A cooking drum overhangs from one driven spindle and is taken off for washing. This part joins the two.

All positions are from the inner face of the drum's floor; plus is into the drum.
- Drum floor: 2 mm of ferritic stainless with a 36 mm hole. Behind it, from −2 to −6 mm, lies a stiffening disc with a 36.2 mm hole. Both are to be joined to the part.
- Spindle: austenitic stainless, 19.97 mm in diameter up to a shoulder at +4 mm, then an M12 thread.
- A 5 × 32 mm pin crosses the spindle at −22 mm and drives the part.
- A fixed housing begins at −28 mm.
- A dome nut on a 20 mm sealing washer holds the drum from inside.
- Loads: 15 N·m of torque, and up to 24 N·m of bending from the drum and 5 kg of food, which gathers at the mouth as it pours. Someone leaning on the mouth adds about 70 N·m.
- Drum at 250 °C, in contact with food; off and on by hand.
- 400 a year.

Because it is welded to a ferritic drum that runs at 250 °C, I make the hub of ferritic 430 too, so both grow alike and the weld isn't strained. It is turned, and bored 0.3 mm too small, because welding can draw the bore in by more than its 0.03 mm of play on the spindle. After welding the bore is finished to 20 H7; then the hub is coated with the drum, its fitting surfaces masked.

The 20 mm bore guides the hub over about 30 mm of spindle, which carries the bending; the play, 0.03 to 0.05 mm within H7, lets the drum's mouth, 300 mm away, move by about 0.3 to 0.5 mm either way. An 8 mm thick end with a 13 mm hole is clamped between shoulder and nut. It stands 12 mm above the floor, with a 6 mm chamfer that sheds food and still leaves a 24 mm face for the washer.

A flange 90 × 4 mm backs the stiffening disc and spreads the load into it.

A slot 5.6 mm wide and 8 mm deep, milled across the rear end, drops over the pin. At 15 N·m each half of the pin bears with about 580 N on 6 × 5 mm, or 19 MPa. The slot is open, so the drum pulls straight off once it has cooled. With both at 250 °C, the austenitic spindle has grown 20 × 230 × 6.5 × 10⁻⁶ = 0.03 mm more than the bore, which can take up all the play. The hub ends at −27 mm, 1 mm short of the housing.

CAD program (OpenSCAD, mm):

```openscad
// Drum hub. It slides on the spindle, over the drive pin. A dome nut inside the drum holds it: one hand holds the drum, and the other undoes the nut.

$fn = 192;

WALL = 2.0;
HEAVY = 4.0;
DRUM_HUB_D = 36;
DRUM_HUB_FLANGE = [90, 4];
DRUM_HUB_Z = [-27, 12];
DRUM_SEAT_Z = 4;
DRIVE_SLOT = [5.6, 8];
BEARING = [20, 47, 14];
eps = 0.01;

HUB_BACK = -WALL - HEAVY;
HUB_HOLE = 13;

low = DRUM_HUB_Z[0];
high = DRUM_HUB_Z[1];
r = DRUM_HUB_D / 2 - 0.05;
f = DRUM_HUB_FLANGE[0] / 2;
back = HUB_BACK - DRUM_HUB_FLANGE[1];
seat = BEARING[0] / 2;

// Points (radius, z), revolved about z.
module hub_body() {
    rotate_extrude()
        polygon([
            [seat + 0.8, low],
            [r - 0.5, low],
            [r, low + 0.5],
            [r, back],
            [f - 0.5, back],
            [f, back + 0.5],
            [f, HUB_BACK],
            [r, HUB_BACK],
            [r, high - 6],
            [r - 6, high],
            [HUB_HOLE / 2, high],
            [HUB_HOLE / 2, DRUM_SEAT_Z],
            [seat, DRUM_SEAT_Z],
            [seat, low + 0.8]
        ]);
}

module drive_slot() {
    translate([-DRUM_HUB_D, -DRIVE_SLOT[0] / 2, low - eps])
        cube([2 * DRUM_HUB_D, DRIVE_SLOT[0], DRIVE_SLOT[1] + eps]);
}

difference() {
    hub_body();
    drive_slot();
}
```
